Design the frame that stiffens a welded aluminium tub where a pair of wheel supports pulls on its sides. There are three in each vehicle, thirty a year.

Take the ground on the centre line as datum, x across and z up. The frame stands upright across the tub: floor top at z 185 (5 mm sheet), side walls' inner faces at x ±237 and outer faces at ±245, deck frame's underside at z 472.5. Corners there have weld seams. Battery and electrics fill the space between x ±190 from z 220 up, and are lowered in from above.

Standing laden, each wheel support pushes up with 740 N at x ±352; on a crest it is 2.2 kN on both sides at once. Cable bundles run along the walls at about z 400, in rubber grommets for 22 mm holes; leave spare holes at z 300.

The load tries to fold the sides up about the floor, and the middle must stay open. That gives a U: a rib along the floor and a post up each wall, laser cut in one piece from 8 mm 5052-H32 and welded in. Being flat, it needs no folding.

The rib is 28 mm high, so it ends at z 213, 7 mm under the equipment. On a crest it carries 2.2 kN x 107 mm = 235 N m. With about 150 mm of the floor acting as its flange, the section modulus is near 2,400 mm3, which gives roughly 100 MPa at the rib's top edge.

The posts are 40 mm wide and end at x 197, clear of what is lowered past them. Their 22 mm holes sit in the middle of that width, at z 300 and 400. The inner corners have a radius of 5, and the outer corners are cut off by 10 mm to clear the seams.

The part in CadQuery (millimetres):

```python
"""Cross frame. Drawn as x, z; one stands between each pair of wheel supports"""

import cadquery as cq

HULL_X = 245
BELLY_Z = 180
SIDE_T = 8
SKIN_T = 5
HULL_IN = HULL_X - SIDE_T
FLOOR_Z = BELLY_Z + SKIN_T
FRAME_Z = 472.5
RIB_H, POST_W, CONDUIT_D, CONDUIT_Z = 28, 40, 22, (300, 400)  # cross frames and their cable holes
CONDUIT_X = HULL_IN - POST_W / 2

opening = (
    cq.Workplane("XY", origin=(0, FLOOR_Z + RIB_H, 0))
    .box(2 * (HULL_IN - POST_W), FRAME_Z - FLOOR_Z - RIB_H, SIDE_T, centered=(True, False, False))
    .edges("|Z and <Y")
    .fillet(5)
)

frame = (
    cq.Workplane("XY", origin=(0, FLOOR_Z, 0))
    .box(2 * HULL_IN, FRAME_Z - FLOOR_Z, SIDE_T, centered=(True, False, False))
    .edges("|Z")
    .chamfer(10)
    .cut(opening)
    .faces(">Z")
    .workplane(origin=(0, 0, SIDE_T))
    .pushPoints([(k * CONDUIT_X, z) for k in (1, -1) for z in CONDUIT_Z])
    .hole(CONDUIT_D)
)

result = frame
```
